Design the follower that runs in the slanted slot of a gripper's cam. The slot is 6 mm wide with hardened, ground flanks, in a cam 10 mm thick. One flank opens the jaw, the other closes it.

The follower turns on a hardened 3.97 mm pin held across the jaw. Cam and follower work in a pocket 12 mm high, centred on the cam's thickness. At assembly the follower is laid in the slot before the pin goes in, and it must stay at the right height by itself.

The force on each follower is up to 314 N, back and forth, for millions of strokes. Grease comes at intervals of 1.5 million cycles or more. Two per gripper, 1,000 a year.

Hard flanks need an equally hard roller, so it is turned from 100Cr6, hardened to 60 HRC and ground outside and in the bore.

The tread is 5.96 mm. The 0.04 mm of play lets it touch one flank at a time, so it rolls instead of being dragged by the other. It is 10.3 mm long and covers the cam's full thickness.

A collar, 7.5 mm across and 0.7 mm thick, lies on the cam's face. It stops the roller dropping through the slot before the pin is in, and leaves 0.3 mm under the pocket's wall.

The 4 mm bore has a grease groove 2 mm long and 0.2 mm deep. With that and the end chamfers taken off, 8 mm of the 11 mm length bears on the pin: 314 / (4 × 8) = 9.8 MPa, low for greased hard steel.

CAD program (CadQuery, mm):

```python
"""Roller. The collar lies on the cam at z = 0, under the wall of the jaw's pocket."""

import cadquery as cq

FINE_EDGE = 0.2  # chamfers on the outer edges of tread and collar
LEAD = 0.5  # chamfers at the ends of the bore
GREASE_DEPTH = 0.2  # of the grease groove in the bore
PIN_D = 4
ROLLER_D, ROLLER_L, ROLLER_COLLAR_D, ROLLER_COLLAR_L, ROLLER_GREASE_L = 6, 11, 7.5, 0.7, 2
CAM_T = 10
SLOT_PLAY = 0.04
TREAD_L = ROLLER_L - ROLLER_COLLAR_L


def grease_groove(bore, length, z):
    """A store of grease in the middle of a bearing's bore."""
    return cq.Workplane("XY", origin=(0, 0, z)).cylinder(length, bore / 2 + GREASE_DEPTH)


roller = (
    cq.Workplane("XY")
    .circle((ROLLER_D - SLOT_PLAY) / 2)
    .extrude(-TREAD_L)
    .faces(">Z")
    .workplane()
    .circle(ROLLER_COLLAR_D / 2)
    .extrude(ROLLER_COLLAR_L)
    .faces("<Z or >Z")
    .edges()
    .chamfer(FINE_EDGE)
    .faces(">Z")
    .workplane()
    .hole(PIN_D)
    .faces("<Z or >Z")
    .edges(cq.selectors.RadiusNthSelector(0))
    .chamfer(LEAD)
    .cut(grease_groove(PIN_D, ROLLER_GREASE_L, -CAM_T / 2))
)

result = roller
```
